The lower shell of a drone's satellite antenna stands in the sun on a mast, holds a receiver with a compass, and must disturb neither radio signals nor the compass. Heights count from the mast's top face, a 24 mm disc with 3 mm holes on its axis and 8 mm ahead, the first of them 3 mm deep; the upper shell's rim lies 5 mm up and is 50 mm across outside and 46.8 inside; the receiver is a round board of 43.6 mm with bare edges, and its cable, in a strain relief 4.5 mm wide and 2.5 mm high, leaves to the rear just above that rim. It carries the receiver's 14 g and the light upper shell, and is cemented to its neighbours; 4,000 a year.

Metal is out, because of the compass and the signals, and the shell lives in sunlight. ASA stands up to that and moulds well at 1.6 mm.

The shell is a shallow dish, 50 mm across, with its underside flat over 40 mm so that it beds on the mast's disc. Two pegs, 1.8 mm long and tapering from 2.9 to 2.7 mm, drop into the disc's holes. Together they centre the antenna and keep the compass pointing ahead.

Inside, a ledge 3 mm up carries the board by its edge, 1.4 mm above the floor. A lip stands 1 mm above the rim and fits the upper shell with 0.1 mm a side, which centres it while the cement sets. At the rear the lip is cut away over about 5 mm for the cable. This gap widens upward, from 5.1 mm at the rim to 5.3 mm at the lip's top, so that it comes free as the mould opens. If it narrowed upward at the same slant, to 4.9 mm, each side would catch on the mould by 0.09 mm.

The model, in FreeCAD:

```python
"""Antenna dish."""

import math

import FreeCAD as App
import Part
from FreeCAD import Vector

PUCK_PEG_HOLE, PUCK_PEG_L, PUCK_PEG_Y = 3, 1.8, 8  # two pegs centre the compass on the head and point it ahead
PUCK_D = 50
PUCK_SPLIT = 5
PUCK_WALL = 1.6
PUCK_LEDGE = 3
PUCK_CABLE_D = 4.5


def section(*points):
    """Half the section of a round piece, as (radius, z) corners."""
    corners = [Vector(r, 0, z) for r, z in points]
    return Part.Face(Part.makePolygon(corners + corners[:1]))


PUCK_INSIDE = PUCK_D / 2 - PUCK_WALL


def puck_cable_notch():
    height = 2.6
    top = (PUCK_CABLE_D + 1.06) / 2
    bottom = top - height * math.tan(math.radians(5))  # it widens upward from 5.1, to come free of the mould
    profile = Part.Face(Part.makePolygon([
        Vector(-bottom, 0, PUCK_SPLIT), Vector(bottom, 0, PUCK_SPLIT),
        Vector(top, 0, PUCK_SPLIT + height), Vector(-top, 0, PUCK_SPLIT + height),
        Vector(-bottom, 0, PUCK_SPLIT)]))
    return profile.extrude(Vector(0, -PUCK_D, 0))


def make_antenna_dish():
    rim, lip = PUCK_D / 2, PUCK_INSIDE - 0.1
    profile = section((0, 0), (rim - 5, 0), (rim - 1.5, 1.6), (rim - 0.03, 3.8), (rim, PUCK_SPLIT), (lip, PUCK_SPLIT), (lip - 0.2, PUCK_SPLIT + 1),
                      (lip - 1.1, PUCK_SPLIT + 1),
                      (lip - 1.2, PUCK_LEDGE), (rim - 4.5, PUCK_LEDGE), (rim - 5.5, PUCK_WALL), (0, PUCK_WALL))
    profile.rotate(Vector(0, 0, 0), Vector(0, 0, 1), -90)
    dish = profile.revolve(Vector(0, 0, 0), Vector(0, 0, 1), 360)
    dish = dish.cut(puck_cable_notch())
    pegs = [Part.makeCone(PUCK_PEG_HOLE / 2 - 0.15, PUCK_PEG_HOLE / 2 - 0.05, PUCK_PEG_L, Vector(0, y, -PUCK_PEG_L))
            for y in (0, PUCK_PEG_Y)]
    return dish.multiFuse(pegs).removeSplitter()


result = make_antenna_dish()
Part.show(result)
```
